A quilting frame is set to the quilt's width by sliding a long bar along two cross bars. This part joins the sliding bar to the front cross bar.

- Cross bar: 50 x 50 mm steel tube with 6 mm corner radius, running left to right.
- Sliding bar: steel tube 40 mm wide, resting on top of the cross bar at right angles. The part is fixed to its underside.
- The rear cross bar is 3,125 mm away and doesn't hold the bar fore and aft, so this part must guide it alone.
- A hand lever with an M8 stud clamps from below, at the middle, with about 3 kN.
- Fore-and-aft force when the frame accelerates: 300 N.
- Painted; 200 a year.

The sliding bar needs a guide on both sides of the cross bar and a floor for the clamp to push from. One folded channel of 4.76 mm S235 does both, and its upper edges weld straight to the bar.

Inside it is 51 mm wide and 50.5 mm deep, so the painted tube slides with 0.5 mm each side. It is 80 mm long. Even so, 1 mm of total play over 80 mm would let the bar's rear end wander 39 mm, so one side has an M8 thread at mid-height for a screw that takes up the play. That thread is only 4.76 mm long, and a lock nut outside secures the screw.

The floor has a 9 mm hole for the lever's stud, whose nut is welded underneath. With 3 kN at mid-span, and the sides taken as hinges, the floor sees 3,000 × 51 / 4 / 268 mm³ = 143 MPa, against a yield of 235.

The model, in build123d:

```python
"""Front saddle."""

from build123d import *

X, Y, Z = Vector(1, 0, 0), Vector(0, 1, 0), Vector(0, 0, 1)
T_BLADE = 1.21
T_COVER = 1.52
T_PANEL = 1.9
T_LIGHT = 3.04
T_BRACKET = 4.76
T_PLATE = 7.94
BEND_R = {T_BLADE: 2.5, T_COVER: 2, T_PANEL: 2, T_LIGHT: 4, T_BRACKET: 6, T_PLATE: 10}
CLEAR = {3: 3.4, 4: 4.5, 5: 5.5, 6: 6.6, 8: 9, 10: 11, 12: 13.5}
BAR_H = 50
FRONT_SADDLE = (80, 0.5)
SADDLE_PLAY = 0.5


def pm(value, about=0):
    return (about - value, about + value)


def toward(point, way, across=None):
    """The place at a point whose z points along way."""
    return Plane(origin=point, x_dir=across, z_dir=way).location


def bosses(d, length, way, points, mode=Mode.ADD):
    with Locations(*[toward(p, way) for p in points]):
        Cylinder(d / 2, length, align=(Align.CENTER, Align.CENTER, Align.MIN), mode=mode)


def holes(d, depth, way, points):
    bosses(d, depth, way, points, Mode.SUBTRACT)


def prism(sketch, way, ends, mode=Mode.ADD):
    """Extrudes a sketch between two coordinates. It is drawn in (y, z) for X, in (x, z) for Y, in (x, y) for Z."""
    plane = Plane.YZ if way == X else Plane.XZ if way == Y else Plane.XY
    extrude(Pos(way * min(ends)) * (plane * sketch), abs(ends[1] - ends[0]), way, mode=mode)


def outline(points, r=0):
    with BuildSketch() as face:
        with BuildLine():
            Polyline(*points, close=True)
        make_face()
        if r:
            fillet(face.vertices(), r)
    return face.sketch


def folded(points, t, hand=1, r=None):
    """Section of a bent sheet. The points follow one face; the metal lies to their left (hand 1) or right (-1)."""
    face, r = [Vector(p) for p in points], r or BEND_R[t]
    ways = [(b - a).normalized() for a, b in zip(face, face[1:])]
    sides = [Z.cross(w) * hand for w in ways]
    back = [p + (a + b) * (t / (1 + a.dot(b))) for p, a, b in zip(face, sides[:1] + sides, sides + sides[-1:])]
    with BuildSketch() as section:
        add(outline(face + back[::-1]))
        for k in range(1, len(face) - 1):
            inside, outside = (back, face) if ways[k].dot(sides[k - 1]) > 0 else (face, back)
            fillet(section.vertices().sort_by_distance(inside[k])[0], r)
            fillet(section.vertices().sort_by_distance(outside[k])[0], r + t)
    return section.sketch


def saddle(length, play, gib=False):
    half, depth = BAR_H / 2 + play, BAR_H + SADDLE_PLAY
    with BuildPart() as strap:
        prism(folded([(half, 0), (half, -depth), (-half, -depth), (-half, 0)], T_BRACKET), X, pm(length / 2))
        holes(CLEAR[8], T_BRACKET, -Z, [(0, 0, -depth)])
        if gib:
            holes(8, T_BRACKET, -Y, [(0, -half, -BAR_H / 2)])
    return strap.part


result = saddle(*FRONT_SADDLE, gib=True)
```
